- Spreads the load of one hinge into a thin sheet door. Two per door, 4,000 a year.
- Datum: the door's free edge, inner face of its sheet, at hinge height; x towards the hinge edge.
- Door: 0.8 mm steel, 395 mm wide, boxed edges with 22.4 mm of room inside. A blank band at least 52 mm high lies between its vent holes, centred on the hinge.
- The hinge passes through a window in the door's edge, 47 mm high and 7 mm wide across the face.
- Hinge leaf: lies on this part's inner side, held by two M4 threads at x 371.4, 11 mm above and below centre.
- One of the two in each door also carries an M4 earth stud, at x 352, on centre.
- The door weighs about 40 N, with its centre 196 mm from the pins; hinges are 440 mm apart.

The door's weight pulls each hinge sideways with 40 x 196 / 440 = 18 N, and careless handling adds more. Bare 0.8 mm sheet would flex around the leaf.

I use a channel of 1.5 mm DC01, laser cut and folded, 52 mm high with 12 mm flanges. The flanges make it about 75 times as stiff as the flat web alone. It runs almost the full width, 387 mm, so the load enters the skin over a long row of spot welds.

At the hinge end the web is cut back by the width of the window. The flanges run on above and below it, close to the door's edge, where they are tack welded. That ties the hinge to the boxed edge as well as to the skin.

Three 4 mm holes take self-clinching M4 studs, so nothing shows on the front. The rib is coated with the door, with the stud threads and the seat of the earth lug masked, so that the lug lies on bare steel.

CAD program (OpenSCAD, mm):

```openscad
// Door rib. Its flanges run on past the hinge, and are tack welded to the door's edge above and below the window.

$fn = 96;

M4_STUD = 4;
DOOR_W = 395;
DOOR_T = 0.8;
GAP = 2.5;
JAMB_X = DOOR_W + 1.5 * GAP;
// ribs behind the blank bands
RIB_W = 52;
RIB_H = 12;
RIB_T = 1.5;
RIB_EARTH_X = 352;
LEAF_T = 1.5;
EYE_R = 2.6;
NOTCH_W = 7;
HINGE_HOLES = [-11, 11];
RIB_HOLE = 22;
PIN_X = JAMB_X - LEAF_T - EYE_R;
eps = 0.01;

// Rectangle standing on y = 0, with its two lower corners rounded.
module tray(half_width, height, r) {
    hull() {
        for (side = [-1, 1])
            translate([side * (half_width - r), r]) circle(r);
        translate([-half_width, r]) square([2 * half_width, height - r]);
    }
}

// Section of folded sheet. Inside radii are t.
module channel(half_width, height, t) {
    difference() {
        tray(half_width, height, 2 * t);
        translate([0, t]) tray(half_width - t, height - t + eps, t);
    }
}

difference() {
    translate([NOTCH_W, 0, 0])
        rotate([0, 90, 0])
            linear_extrude(DOOR_W - NOTCH_W - DOOR_T - 0.2)
                channel(RIB_W / 2, RIB_H, RIB_T);

    translate([DOOR_W, 0, 0])
        cube([2 * NOTCH_W, 4 * RIB_T, RIB_W + 2 * eps], center = true);

    for (at = [for (z = HINGE_HOLES) [PIN_X - GAP / 2 - RIB_HOLE, z], [RIB_EARTH_X, 0]])
        translate([at[0], 0, at[1]])
            rotate([90, 0, 0])
                cylinder(h = 4 * RIB_T, r = M4_STUD / 2, center = true);
}
```
